- Seals the end of an extruded vacuum chamber in a suction gripper.
- Datum: the middle of the end face, which is 130 x 46 mm with 3 mm corner radii. The chamber's outer wall is only 3 mm thick, and 2 mm at (±65, 0), where a groove 5 mm wide runs along each side.
- A flat cap of the same outline is drawn on by four M4 screws at (±58, ±15).
- An ejector cartridge lies in a bore of its own at (0, 5), as long as the profile. Its tail is a tube, Ø17 outside and Ø14 inside, and blows out through a Ø12 hole in the cap. The same gasket and cap shut the profile's other end, where the cartridge's closed head, Ø20.7, lies in a mouth of Ø22.5 and the web round it is 2.25 mm wide.
- Vacuum of 0.7 bar beside exhaust air; carton dust.
- 400 a year.

Two things must stay apart at this face: the chamber's vacuum and the ejector's exhaust. A ring along the 3 mm wall would seal only the outside, and would be hard to lay straight. A full sheet covers the wall and the web round the ejector's bore in one go.

I use NBR, 1.5 mm thick, laser-cut to the profile's outline. It is solid rubber, because foam would creep thin on so narrow a wall. The exhaust of ordinary compressed air carries oil mist past the hole's edge. NBR resists mineral oil; EPDM would swell in it.

The exhaust hole is Ø12, as in the cap. The rubber therefore overlaps the cartridge's tail, which begins at Ø14, and cushions it endways. The four screw holes are Ø4.5, so the screws hold the sheet in place while the cap is fitted.

The model, in FreeCAD:

```python
"""End gasket."""

import FreeCAD as App
import Part
from FreeCAD import Vector

CLEAR = {3: 3.4, 4: 4.5, 5: 5.5, 6: 6.6, 8: 9, 10: 11, 12: 13.5}
GASKET = 1.5
BEAM_W = 130
BEAM_H = 46
EJECTOR_Z = 28
CAP_SCREW = (58, 15)
EXHAUST_D = 12


def corners(x, y, at=(0, 0)):
    return [(at[0] + a * x, at[1] + b * y) for a in (-1, 1) for b in (-1, 1)]


CAP_SPOTS = corners(*CAP_SCREW)


def make_end_gasket():
    """Solid NBR, for the oil mist in the exhaust."""
    gasket = Part.makeBox(BEAM_W, BEAM_H, GASKET, Vector(-BEAM_W / 2, -BEAM_H / 2, 0))
    gasket = gasket.makeFillet(3, [e for e in gasket.Edges if e.BoundBox.ZLength > GASKET / 2])
    holes = [Part.makeCylinder(CLEAR[4] / 2, GASKET, Vector(x, y, 0)) for x, y in CAP_SPOTS]
    holes.append(Part.makeCylinder(EXHAUST_D / 2, GASKET, Vector(0, EJECTOR_Z - BEAM_H / 2, 0)))
    return gasket.cut(holes)


result = make_end_gasket()
Part.show(result)
```
